The earthed return busbar of a power cabinet is held across the top of the cabinet by this carrier. Datum: middle of the carrier's front face; x to the right, sizes in mm.

Requirements:
- Spans between coated side walls, 597 apart, and goes in after they are welded, through a rear opening 558 wide.
- Two insulators, 50 long with M8 threads, stand on the face at x -235 and 235, at mid-height.
- The busbar's middle is 54 in front of the face, and its bolt heads, with cable lugs under them, are about 70 in front. A spanner on them may push up or down with 200 N.
- Each wall offers three 5 mm rivet holes, 16 behind the face, at heights -30, 0 and 30.
- The walls must stay electrically joined to it.
- Dry indoor air; 2,000 a year.

The spanner's push acts 70 + 16 = 86 mm ahead of the rivets, so it twists the rail: 200 x 0.086 = 17.2 N·m. One rivet at each end would let it turn. The outer rivets are 60 mm apart, so even if a push near one end is all taken there, they see 17.2 / 0.06 = about 290 N each from the twist, which is little for a 5 mm rivet. The rail is 100 mm high to hold that row.

It is a tray of 2 mm galvanised DX51D, laser-cut and folded. Top and bottom lips 18 mm deep stiffen the long face, and 28 mm end flanges lie flat on the walls. Galvanised sheet needs no paint, so the rivets join bare metal on masked lands.

The length is 596 mm, which leaves 0.5 mm at each end to get between the coated walls; the rivets then draw the walls in. The rail comes through the rear opening aslant and is turned square about an upright axis: with its 28 mm flanges it measures at most 596.7 mm from corner to corner, which passes between the walls. Two 9 mm holes take the insulators' M8 bolts.

The model, in CadQuery:

```python
"""Top rail, drawn lying face up: the origin is the middle of its front face, y is up in the cabinet and z points to the front."""

import cadquery as cq

WIDTH = 600
T = 1.5
PLATE = 2
OUTSIDE = WIDTH / 2
INSIDE = OUTSIDE - T
FIT = 0.5                                   # at each side of what goes into the coated shell; its fixings draw it up
RISER_Y = 386
INSULATOR_L = 50
RETURN_Z, RETURN_INSULATOR_X = 1850, 235    # the busbar's height in the cabinet, and its insulators' x
TOP_RAIL_Y = RISER_Y + INSULATOR_L
TOP_RIVETS = [(452, RETURN_Z + dz) for dz in (-30, 0, 30)]
CARRIER_W = 2 * (INSIDE - FIT)              # the rail's length


def block(axis, length, width, leg, top, r):
    """A block along an axis, from z = -leg up to top, with its long top edges rounded."""
    x, y = (length, width) if axis == "X" else (width, length)
    return (
        cq.Workplane("XY", origin=(0, 0, -leg))
        .box(x, y, leg + top, centered=(True, True, False))
        .edges(f"|{axis} and >Z")
        .fillet(r)
    )


def channel(axis, length, width, leg, t):
    """Sheet of thickness t with its face at z = 0 and both long edges bent down, at an inside radius of t."""
    inner = block(axis, length, width - 2 * t, leg, -t, t)
    return block(axis, length, width, leg, 0, 2 * t).cut(inner)


def tray(w, h, t, lips, ends, end_h=None):
    """A face at z = 0 with all four edges folded back."""
    end_h = end_h or h - 5 * t
    return channel("X", w - 5 * t, h, lips, t).union(channel("Y", end_h, w, ends, t))


rivet_holes = (
    cq.Workplane("YZ", origin=(-INSIDE, 0, 0))
    .pushPoints([(z - RETURN_Z, TOP_RAIL_Y - y) for y, z in TOP_RIVETS])
    .circle(5.2 / 2)
    .extrude(2 * INSIDE)
)
insulator_holes = (
    cq.Workplane("XY", origin=(0, 0, -PLATE))
    .pushPoints([(-RETURN_INSULATOR_X, 0), (RETURN_INSULATOR_X, 0)])
    .circle(9 / 2)
    .extrude(PLATE)
)

rail = tray(CARRIER_W, 100, PLATE, 18, 28).cut(rivet_holes).cut(insulator_holes)

result = rail
```
